This fork holds the tilting tool end of a robot arm and houses two motors. Datum: the tilt axis on the arm's centreline; x runs back toward the forearm.

- Tilt housing: 118 diameter, 110 wide, nose 110, swinging ±131.5°. On top, 46 out on the gear unit's side, it has a 4 mm hole for the two-pin gauge that sets its zero; the fork needs the other, 16 further out.
- A gear unit in one cheek and a bearing cap in the other: 86 noses, 107 flanges seated 66 out, eight M5 on 96.
- Motors, 60 square and 156 long with their plugs, lying crosswise at x = 145 and 207.5 from opposite sides. Their 62 × 84 plates seat 68 out, with M4 at ±20, ±36.5.
- Side covers 120 high, to x = 256; M4 at x = 38, 112, 186, ±50 high.
- Forearm at x = 428: spigot 78 × 5 over a rubber disc squeezed to 2.4, eight M8 on 92, 6 mm dowel at radius 48.

The load puts 200 N m on that joint at rest, nearly four times that in a stop. Coolant outside. Keep it light. 400 a year.

One casting has to be bearing bracket, motor housing and arm at once, so I sand cast it in A356-T6 on its side, in a core package, and mill the cheeks and the rear joint.

The cheeks stand 114 apart, 2 mm clear of the tilt housing on each side. The gap behind them is shaped by the nose at both ends of its swing. The walls above, below and in front of the motors are 7 mm.

Windows of 132 × 64 go through both cheeks. The motors enter there, and each one's plugs can be reached from the opposite side. The outer faces lie 78 out and run on over the tapering neck, so that each cover's gasket has flat metal under it all the way round.

The rear bore is 7.4 deep: 5 for the spigot and 2.4 for the rubber disc. Underneath is a boss for an M24 plug, cored through so that it doesn't freeze last and leave a void.

The model, in build123d:

```python
"""Wrist fork."""

import math
from dataclasses import dataclass, replace
from functools import cache
from build123d import *

HERE = Location()
FLIP = Rot(180, 0, 0)
ACROSS = Rot(-90, 0, 0)  # z along +y: axes 2, 3 and 5
ALONG = Rot(0, -90, 0)  # z along -x: axes 4 and 6
ON_END = (Align.CENTER, Align.CENTER, Align.MIN)
CENTRE = ((0, 0),)
PITCH = {3: 0.5, 4: 0.7, 5: 0.8, 6: 1, 8: 1.25, 10: 1.5, 12: 1.75, 16: 2}
CLEARANCE = {3: 3.4, 4: 4.5, 5: 5.5, 6: 6.6, 8: 9, 10: 11, 12: 13.5}
COUNTERBORE = {4: 8, 5: 10, 6: 11, 8: 15, 10: 18, 12: 20}
DRILL_POINT = 140
PLAY = 0.04  # of a spigot in its bore, on the diameter
PRESS = 0.02  # of a dowel in its hole
STOCK = 3  # on the faces of castings that are machined


def level(axis, height, way=1):
    """A face square to an axis, at a height along it; way=-1 looks back."""
    return axis * Pos(0, 0, height) * (FLIP if way < 0 else HERE)


def polar(radius, angle):
    return radius * math.cos(math.radians(angle)), radius * math.sin(math.radians(angle))


def spaced(count, first=0):
    return tuple(first + 360 * k / count for k in range(count))


def circle_of(pcd, angles):
    return tuple(polar(pcd / 2, angle) for angle in angles)


def grid_of(xs, ys):
    return tuple((x, y) for x in xs for y in ys)


@dataclass(frozen=True, eq=False)
class Holes:
    """Like holes in one face, whose z points out of the metal. kind: drill, tap, ream, or flat for a counterbore."""

    kind: str
    d: float
    face: Location
    spots: tuple
    depth: float
    pitch: float = 0
    above: float = 1  # the cut begins so far above the face
    lead: float = 1  # the drill goes so far beyond a reamer

    @property
    def core(self):
        return {"tap": round(self.d - self.pitch + 0.001, 1), "ream": round(self.d - (0.2 if self.d <= 13 else 0.5), 1)}.get(self.kind, self.d)

    @property
    def core_depth(self):
        return self.depth + {"tap": 2 * self.pitch, "ream": self.lead}.get(self.kind, 0)

    @property
    def point(self):
        return 0 if self.kind == "flat" else self.core / 2 / math.tan(math.radians(DRILL_POINT / 2))

    @property
    def places(self):
        return [self.face * Pos(x, y) for x, y in self.spots]

    def on(self, place):
        """The same holes, as the piece that stands at this place has them."""
        return replace(self, face=place.inverse() * self.face)

    def at(self, place):
        return replace(self, face=place * self.face)

    def through(self, wall):
        return replace(self, depth=wall + 2 * self.pitch)


@dataclass(frozen=True, eq=False)
class Bolts:
    """Like screws. The heads bear on seat, and the thread begins grip below it."""

    size: int
    length: int
    seat: Location
    spots: tuple
    grip: float
    standard: str = "ISO4762"

    @property
    def places(self):
        return [self.seat * Pos(x, y) for x, y in self.spots]

    @property
    def tapped(self):
        pitch = PITCH[self.size]
        return Holes("tap", self.size, level(self.seat, -self.grip), self.spots, self.length - self.grip + 2 * pitch, pitch)

    @property
    def clear(self):
        return Holes("drill", CLEARANCE[self.size], self.seat, self.spots, self.grip + 1)

    @property
    def clear_from_below(self):
        return Holes("drill", CLEARANCE[self.size], level(self.seat, -self.grip, -1), tuple((x, -y) for x, y in self.spots), self.grip + STOCK + 1)

    def sunk(self, depth):
        return Holes("flat", COUNTERBORE[self.size], level(self.seat, depth), self.spots, depth)

    def at(self, place):
        return replace(self, seat=place * self.seat)


@dataclass(frozen=True, eq=False)
class Seat:
    """A milled floor and the room above it: round, or (length, width, corner radius). A bore that fits has a lead-in."""

    floor: Location
    size: float | tuple
    height: float
    lead: float = 0


DOWEL = (6, 16)
GAUGE_PIN = (4, 6)


def dowel_holes(face, spot, dowel=DOWEL):
    """A dowel across a joint face: its tight hole below the face, and the sliding one above it."""
    d, depth = dowel[0], dowel[1] / 2 + 1
    return Holes("ream", d - PRESS, face, (spot,), depth), Holes("ream", d + PRESS, face * FLIP, ((spot[0], -spot[1]),), depth)


def gauge_hole(axis, radius, height, angle=0):
    """Each axis has one in both its links. They line up at its zero, where a two-pin gauge drops in to set the encoder."""
    return Holes("ream", GAUGE_PIN[0], axis * Rot(0, 0, angle) * Pos(radius, 0, height) * Rot(0, 90, 0), CENTRE, GAUGE_PIN[1], lead=0)


SHOULDER_OFFSET = 200
SHOULDER_HEIGHT = 560
ARM_LENGTH = 1150
ELBOW_OFFSET = 185
FOREARM_LENGTH = 1338
RANGES = {1: (-180, 180), 2: (-90, 135), 3: (-185, 80), 4: (-200, 200), 5: (-130, 130), 6: (-360, 360)}  # from upper arm upright, forearm level
POSE = {1: 0, 2: -27.5, 3: -3, 4: 0, 5: 30.5, 6: 0}
OVERTRAVEL = 1.5  # from a software limit to its hard stop
SHOULDER = Pos(-SHOULDER_OFFSET, 0, SHOULDER_HEIGHT)
AXIS_4 = Pos(0, 0, ELBOW_OFFSET) * ALONG  # in the elbow housing
ARM = SHOULDER * Rot(0, -POSE[2], 0)
ELBOW = ARM * Pos(0, 0, ARM_LENGTH) * Rot(0, -POSE[3], 0)
FORK = ELBOW * Pos(-FOREARM_LENGTH, 0, ELBOW_OFFSET)
OUTPUT_4 = 216
COLLAR_LENGTH = 74
COLLAR_AT = level(HERE, OUTPUT_4)
FOREARM_AT = level(COLLAR_AT, COLLAR_LENGTH)
TUBE_LENGTH = 620
WRIST_SPIGOT = 78
WRIST_LEDGE = 18
SPIGOT_LENGTH = 5
WRIST_SEAL = (77.5, 3)  # rubber, shuts the wrist off from the forearm; the spigot squeezes it by a fifth
WRIST_SOCKET = SPIGOT_LENGTH + 0.8 * WRIST_SEAL[1]
WRIST_BOLTS = Bolts(8, 35, level(FOREARM_AT, TUBE_LENGTH - WRIST_LEDGE, -1), circle_of(92, spaced(8, 22.5)), WRIST_LEDGE)
WRIST_DOWEL = dowel_holes(level(FOREARM_AT, TUBE_LENGTH), (48, 0))
FORK_IN_FOREARM = (ELBOW * AXIS_4).inverse() * FORK
FORK_END = FOREARM_LENGTH - OUTPUT_4 - COLLAR_LENGTH - TUBE_LENGTH
FORK_HEIGHT = 122
FORK_SIDE = 78
FORK_GAP = 114
FORK_WALL = 7
FORK_SECTIONS = [(200, 81, 61, 6), (225, 81, 61, 16), (250, 77, 60, 36), (272, 65, 58, 50), (292, 56, 56, 56)]  # x, half width, half height, corner radius
FORK_NECK = [(56, 292), (57, 300, 14), (75, 338, 50), (76, FORK_END + STOCK)]  # radius, x
CHEEK_SEAT = 66
WAVE_FLANGE = (107, 18, 32)  # strain wave unit, size 25: diameter, depths of the flange's two faces
WAVE_NOSE = 86
WAVE_CASE_SPOTS = circle_of(96, spaced(8, 22.5))
OUTPUT_5 = WAVE_FLANGE[1] - CHEEK_SEAT
REDUCER_5_AT = level(ACROSS, OUTPUT_5)
WAVE_GRIP = WAVE_FLANGE[2] - WAVE_FLANGE[1]
CASE_BOLTS_5 = Bolts(5, 22, level(REDUCER_5_AT, -WAVE_FLANGE[2], -1), WAVE_CASE_SPOTS, WAVE_GRIP)
CAP_AT = level(ACROSS, CHEEK_SEAT)
CAP_BOLTS = Bolts(5, 16, level(CAP_AT, 8), WAVE_CASE_SPOTS, 8)
BELT_PITCH = 5  # HTD 5M
BELT_TEETH = {5: 80, 6: 105}
DRIVEN_TEETH, MOTOR_TEETH = 24, 20
WRIST_MOTOR_FACE = 68  # the wrist is sealed: the motors lose their heat through their plates and the fork
MOTOR_PLATE = (62, 84, 5)
MOTOR_PLATE_CORNER = 8
MOTOR_PLATE_SPOTS = grid_of((-20, 20), (-36.5, 36.5))


def pitch_radius(teeth):
    return teeth * BELT_PITCH / (2 * math.pi)


def belt_centres(teeth):
    free = BELT_PITCH * (teeth - (DRIVEN_TEETH + MOTOR_TEETH) / 2)
    return free / 2 - (pitch_radius(DRIVEN_TEETH) - pitch_radius(MOTOR_TEETH)) ** 2 / free


SIDES = {5: level(ACROSS, 0, -1), 6: ACROSS}  # z points out of the cheek that holds the belt of that axis
WRIST_MOTOR_AT = {axis: level(side, WRIST_MOTOR_FACE) * Pos(belt_centres(BELT_TEETH[axis]), 0) for axis, side in SIDES.items()}
PLATE_SCREWS = {axis: Bolts(4, 12, level(place, MOTOR_PLATE[2]), MOTOR_PLATE_SPOTS, MOTOR_PLATE[2]) for axis, place in WRIST_MOTOR_AT.items()}
COVER = (120, 256, 32)  # height, x of its tail, depth
COVER_GASKET = 1.6  # as the screws squeeze it, at 0.7 N m
COVER_AT = {axis: level(side, FORK_SIDE + COVER_GASKET) for axis, side in SIDES.items()}
COVER_BOLTS = Bolts(4, 25, level(HERE, 15), grid_of((38, 112, 186), (-50, 50)), 15 + COVER_GASKET)
FORK_PLUG = Holes("tap", 24, level(Pos(212, 0), -FORK_HEIGHT / 2, -1), CENTRE, 20, 1.5)
FORK_GAUGE = gauge_hole(ACROSS, FORK_HEIGHT / 2, -62, -90)
FORK_SEATS = [
    *[seat for axis, side in SIDES.items() for seat in (
        Seat(level(side, FORK_SIDE) * Pos(100, 0), (350, 140, 0), STOCK + 1),
        Seat(level(side, CHEEK_SEAT), WAVE_FLANGE[0] + 1, FORK_SIDE - CHEEK_SEAT + 1),
        Seat(level(side, FORK_GAP / 2 - 1), WAVE_NOSE + PLAY, CHEEK_SEAT - FORK_GAP / 2 + 1, 0.5),
        Seat(WRIST_MOTOR_AT[axis], (MOTOR_PLATE[0] + 4, MOTOR_PLATE[1] + 2, MOTOR_PLATE_CORNER), FORK_SIDE - WRIST_MOTOR_FACE + 1))],
    Seat(level(ALONG, -FORK_END, -1), 170, STOCK + 1),
    Seat(level(ALONG, WRIST_SOCKET - FORK_END, -1), WRIST_SPIGOT + PLAY, WRIST_SOCKET, 1),
]
FORK_HOLES = [
    *[replace(bolts.tapped, depth=13) for bolts in (CASE_BOLTS_5, CAP_BOLTS, *PLATE_SCREWS.values())], WRIST_BOLTS.tapped.on(FORK_IN_FOREARM), WRIST_DOWEL[1].on(FORK_IN_FOREARM), FORK_PLUG,
    *[COVER_BOLTS.at(place).tapped for place in COVER_AT.values()], FORK_GAUGE,
]
TILT_BARREL = (118, 110)  # diameter, width


def corners(points):
    """The points of an outline, with each chamfer drawn out."""
    drawn = []
    for before, (x, y, *edge), after in zip([points[-1], *points], points, [*points[1:], points[0]]):
        if edge and edge[0] < 0:
            drawn += [tuple(Vector(x, y) - (Vector(*other[:2]) - Vector(x, y)).normalized() * edge[0])[:2] for other in (before, after)]
        else:
            drawn.append((x, y, *edge))
    return drawn


def outline(points):
    """A sketch through points; a third number rounds that corner or, if negative, chamfers it."""
    points = corners(points)
    with BuildSketch(mode=Mode.PRIVATE) as sketch:
        Polygon(*[point[:2] for point in points], align=None)
        for x, y, radius in [point for point in points if len(point) > 2]:
            fillet(sketch.vertices().sort_by_distance((x, y, 0))[0], radius)
    return sketch.sketch


def turned(half, at=HERE, mode=Mode.ADD):
    """Revolves a half section of (radius, height) points about the z of a place."""
    return revolve(at * (Plane.XZ * outline(half)), Axis(at), mode=mode)


def solid_half(rim):
    """The half section of a solid of revolution with this outside."""
    return [(0, rim[0][1]), *rim, (0, rim[-1][1])]


def rod(d, start, end, at=HERE, mode=Mode.ADD):
    with Locations(level(at, start)):
        Cylinder(d / 2, end - start, align=ON_END, mode=mode)


def block(size, start, end, at=HERE, mode=Mode.ADD, taper=0):
    """A prism with round corners, (length, width, radius), along the z of a place."""
    with BuildSketch(mode=Mode.PRIVATE) as sketch:
        RectangleRounded(*size) if size[2] else Rectangle(*size[:2])
    extrude(level(at, start) * sketch.sketch, end - start, taper=taper, mode=mode)


def slab(sketch, near, far, mode=Mode.ADD):
    """Extrudes a side view, drawn in x and z, from y = near to y = far."""
    extrude(Plane.XZ.offset(-near) * sketch, far - near, dir=(0, 1, 0), mode=mode)


def mill(seats):
    for seat in seats:
        if isinstance(seat.size, tuple):
            block(seat.size, 0, seat.height, seat.floor, Mode.SUBTRACT)
        else:
            radius, top, lead = seat.size / 2, seat.height, seat.lead
            mouth = [(radius, top - lead), (radius + lead + 0.5, top + 0.5)] if lead else [(radius, top)]
            turned(solid_half([(radius, 0), *mouth]), seat.floor, Mode.SUBTRACT)


def drill(groups):
    for holes in groups:
        wall = [(0, holes.above), (holes.d / 2, holes.above), (holes.d / 2, -holes.depth)]
        pilot = sorted({(holes.core / 2, -holes.depth), (holes.core / 2, -holes.core_depth)}, reverse=True) if holes.core < holes.d else []
        cutter = turned([*wall, *pilot, (0, -holes.core_depth - holes.point)], mode=Mode.PRIVATE)
        with Locations(holes.places):
            add(cutter, mode=Mode.SUBTRACT)


def fork_section(x, wide, high, radius):
    """A rectangle with round corners across x; at its roundest a circle, in as many edges."""
    edges = []
    for y, z in ((1, 1), (-1, 1), (-1, -1), (1, -1)):
        angles = (8, 45, 82) if radius == wide else (0, 45, 90)
        points = [(x, y * (wide - radius + a), z * (high - radius + b)) for a, b in (polar(radius, angle) for angle in angles)]
        edges.append(Edge.make_three_point_arc(*points[:: y * z]))
    for k, (y, z) in enumerate(((0, 1), (-1, 0), (0, -1), (1, 0))):
        start, end = edges[k] @ 1, edges[(k + 1) % 4] @ 0
        edges.append(Edge.make_three_point_arc(start, (x, y * wide, z * high), end) if radius == wide else Edge.make_line(start, end))
    return Face(Wire([edges[k // 2 + 4 * (k % 2)] for k in range(8)]))


def fork_gap(grown):
    """The room that the tilt housing sweeps between the cheeks."""
    with BuildPart(mode=Mode.PRIVATE) as gap:
        rod(TILT_BARREL[0] + 10 + 2 * grown, -FORK_GAP / 2 - grown, FORK_GAP / 2 + grown, ACROSS)
        x, z = polar(110, 180 - RANGES[5][1] - OVERTRAVEL)
        slab(outline([(0, 0), (x, z), (-80, z), (-80, -z), (x, -z)]), -FORK_GAP / 2 - grown, FORK_GAP / 2 + grown)
        for limit in RANGES[5]:
            rod(FORK_GAP - 2 + 2 * grown, 0, 150, Rot(0, -limit - math.copysign(OVERTRAVEL, limit), 0) * ALONG)
    return gap.part


@cache
def fork_outside():
    start, wide, high, radius = FORK_SECTIONS[0]
    with BuildPart() as fork:
        with BuildSketch(mode=Mode.PRIVATE) as side:
            Circle(high)
            Rectangle(start, 2 * high, align=(Align.MIN, Align.CENTER))
        slab(side.sketch, -wide, wide)
        fillet([edge for edge in fork.edges() if abs(edge.center().Y) > wide - 1 and edge.center().X < start - 1], radius)
        loft([fork_section(*section) for section in FORK_SECTIONS])
        turned(solid_half(FORK_NECK), Rot(0, 90, 0) * Rot(0, 0, 8))
        with BuildSketch(mode=Mode.PRIVATE) as tail:
            add(cover_outline(0))
            split(bisect_by=Plane.YZ.offset(start - 10))
        for side in SIDES.values():  # the covers' faces run on over the taper, under the whole of each gasket
            extrude(level(side, FORK_GAP / 2 - 7) * tail.sketch, FORK_SIDE + STOCK - 0.5 - FORK_GAP / 2 + 7)
        add(fork_gap(0), mode=Mode.SUBTRACT)
    return fork.part


@cache
def fork_room():
    """For the motors and their leads."""
    inside = FORK_GAP / 2 + 1
    with BuildPart() as room:
        block((FORK_HEIGHT - 2 * FORK_WALL, 2 * inside, 8), 70, FORK_SECTIONS[1][0], Rot(0, 90, 0))
        add(fork_gap(FORK_WALL), mode=Mode.SUBTRACT)
        loft([fork_section(FORK_SECTIONS[1][0], inside, FORK_HEIGHT / 2 - FORK_WALL, 8), fork_section(250, inside, 51, 26), fork_section(272, 54, 50, 42), fork_section(292, 49, 49, 49)])
        turned(solid_half([(49, 292), (50, 302, 14), (68, 341, 40), (68, FORK_END - 26, 5), (32, FORK_END - 26), (32, FORK_END + STOCK + 2)]), Rot(0, 90, 0) * Rot(0, 0, 8))
        rod(40, -17, 0, FORK_PLUG.face, Mode.SUBTRACT)
        rod(FORK_PLUG.core - 2 * STOCK, -FORK_PLUG.depth, 1, FORK_PLUG.face)  # the plug's boss is cored through
        block((132, 64, 5), -FORK_SIDE - STOCK - 2, FORK_SIDE + STOCK + 2, ACROSS * Pos(176, 0))
        rod(WAVE_NOSE - 2 * STOCK, -FORK_SIDE - STOCK - 2, FORK_SIDE + STOCK + 2, ACROSS)
        for side in SIDES.values():  # each cheek is hollow under its cover
            rod(WAVE_FLANGE[0] - 5, CHEEK_SEAT + STOCK, FORK_SIDE + STOCK + 2, side)
            block((100, 80, 6), CHEEK_SEAT + STOCK + 2, FORK_SIDE + STOCK + 2, side * Pos(70, 0))
    return room.part


def cover_outline(inset, tail=0):
    half, end = COVER[0] / 2 - inset, COVER[1] - inset - tail
    with BuildSketch(mode=Mode.PRIVATE) as sketch:
        Circle(half)
        add(outline([(0, -half), (end, -half, 52 - inset - tail / 2), (end, half, 52 - inset - tail / 2), (0, half)]))
    return sketch.sketch


with BuildPart() as fork:
    add(fork_outside())
    add(fork_room(), mode=Mode.SUBTRACT)
    mill(FORK_SEATS)
    drill(FORK_HOLES)

result = fork.part
```
